- Closes a small module that measures distance by reflected infrared light. As little light as possible may pass from lamp to receiver inside it.
- Datum: module centre, z = 0 at the base's underside, front is -y.
- Base: a cross 31.6 mm over its lobes, each 14.8 wide, with its rim at z = 4.75. Two tongues have outer faces at x = ±14.35, are 11.6 long and rise to z = 6.4.
- Rivet heads, 7.8 mm across, sit at x, y = ±12.
- Board: top at z = 5. Board and base have 2.5 mm holes at x = ±9.5, y = 0. The cover must hold the board down.
- Lamp and receiver: 3 mm bodies along y at x = ±2.5, z = 7.4, tips at y = -14.2. Their 3.8 mm collars end at y = -10.
- A flat lead of three 1.4 mm wires leaves at the rear and gets tugged.
- 3,000 a year.

Black ABS keeps the light where it belongs, and it moulds easily as a shell with walls of about 1.3 mm and 1° of draft. One slide forms the two 3.1 mm eyes in the front.

Between them a 1.2 mm rib hangs from the roof down to the board and runs into the front wall. The bodies are 2 mm apart, which leaves 0.4 mm on each side of it. The collars are only 1.2 mm apart, so the rib starts 0.6 mm in front of them.

The outline follows the base's cross, and its hollows clear the rivet heads. Two bosses with 1.7 mm pilot holes reach down to the board at z = 5. The base's rim is 0.25 mm lower, so thread-forming screws from below always clamp the board and never just close the seam.

At the rear, a notch 6.6 x 1.8 mm lets the lead out. A cross rib leaves 1.1 mm above the board and pinches the 1.4 mm wires.

The model, in build123d:

```python
"""Distance cover."""

import math
from build123d import *

MODULE = 31.6
MODULE_HOLES = 24
MODULE_SEAM = 5
MODULE_WALL = 1.3
MODULE_H = 12
LOBE, LOBE_R = 7.4, 1.5
MODULE_SCREW_X = 9.5
LEAD_NOTCH = (6.6, 1.8)
RIB, GRIP_Y, GRIP_GAP = 1.2, 12.6, 1.1  # the cross rib at the rear pinches the lead on the board
EYE_D = 3.1
EYE_X = 2.5
EYE_Z = 7.4
BLIND_Y = -10.6
PILOT = 1.7
SMALL_BOSS = 4.6
DRAFT = 1
ON_FLOOR = (Align.CENTER, Align.CENTER, Align.MIN)


def lean(height):
    return height * math.tan(math.radians(DRAFT))


def drafted(outline, start, end, radius=0.0):
    """The outline, raised from height start to end, narrowing by the mould's draft; radius rounds the far end."""
    with BuildPart() as body:
        extrude(Plane.XY.offset(start) * outline, amount=end - start)
        draft(body.faces().filter_by(Plane.XY, reverse=True), Plane((0, 0, start), z_dir=(0, 0, end - start)), DRAFT)
        if radius:
            fillet(body.edges().group_by(Axis.Z)[-1 if end > start else 0], radius)
    return body.part


def cross(inset=0.0, reach_x=None):
    """The module's outline: four lobes between the hollows for the rivet heads."""
    reach, lobe = MODULE / 2 - inset, LOBE - inset
    with BuildSketch() as outline:
        Rectangle(2 * (reach_x or reach), 2 * lobe)
        Rectangle(2 * lobe, 2 * reach)
        hollows = [v for v in outline.vertices() if max(abs(v.X), abs(v.Y)) < lobe + 0.1]
        fillet(hollows, MODULE_HOLES / 2 - lobe)
        tips = [v for v in outline.vertices() if max(abs(v.X), abs(v.Y)) > MODULE_HOLES / 2 + 0.1]
        fillet(tips, max(LOBE_R - inset, 0.5))
    return outline.sketch


MODULE_SCREWS = [(-MODULE_SCREW_X, 0), (MODULE_SCREW_X, 0)]


def sensor_shell(height):
    return drafted(cross(0.05), MODULE_SEAM, height, 1)


def sensor_room(height):
    """The hollow of a cover, with the notch for the lead."""
    with BuildPart() as room:
        add(drafted(cross(MODULE_WALL), MODULE_SEAM, height - MODULE_WALL, 0.3))
        with Locations((0, MODULE / 2 - 1, MODULE_SEAM)):
            Box(LEAD_NOTCH[0], 2, LEAD_NOTCH[1], align=ON_FLOOR)
    return room.part


def sensor_cover(height, windows=()):
    """windows: (x, z, diameter) in the front lobe."""
    depth = height - MODULE_WALL - MODULE_SEAM
    with BuildPart() as cover:
        add(sensor_shell(height))
        add(sensor_room(height), mode=Mode.SUBTRACT)
        with BuildSketch(Plane.XY.offset(height - MODULE_WALL)):
            with Locations(MODULE_SCREWS):
                Circle(SMALL_BOSS / 2)
        extrude(amount=-depth, taper=DRAFT)
        with BuildSketch(Plane.XY.offset(height - MODULE_WALL + 0.3)):
            with Locations((0, GRIP_Y)):
                Rectangle(2 * LOBE - MODULE_WALL, RIB)
        extrude(amount=GRIP_GAP - depth - 0.3, taper=DRAFT / 2)
        with Locations([(x, y, MODULE_SEAM) for x, y in MODULE_SCREWS]):
            Cone(PILOT / 2 + lean(depth) / 4, PILOT / 2 - lean(depth) / 3, depth, align=ON_FLOOR, mode=Mode.SUBTRACT)
        for x, z, d in windows:
            with Locations((x, -MODULE / 2, z)):
                Cylinder(d / 2, 4 * MODULE_WALL, rotation=(90, 0, 0), mode=Mode.SUBTRACT)
    return cover.part


EYES = [(-EYE_X, EYE_Z, EYE_D), (EYE_X, EYE_Z, EYE_D)]

with BuildPart() as cover:
    add(sensor_cover(MODULE_H, EYES))
    with BuildSketch(Plane.XY.offset(MODULE_H - MODULE_WALL + 0.3)):
        with Locations((0, BLIND_Y)):
            Rectangle(RIB, MODULE / 2 + BLIND_Y - MODULE_WALL / 2, align=(Align.CENTER, Align.MAX))
    extrude(amount=MODULE_SEAM + MODULE_WALL - MODULE_H - 0.3, taper=DRAFT / 2)

result = cover.part
```
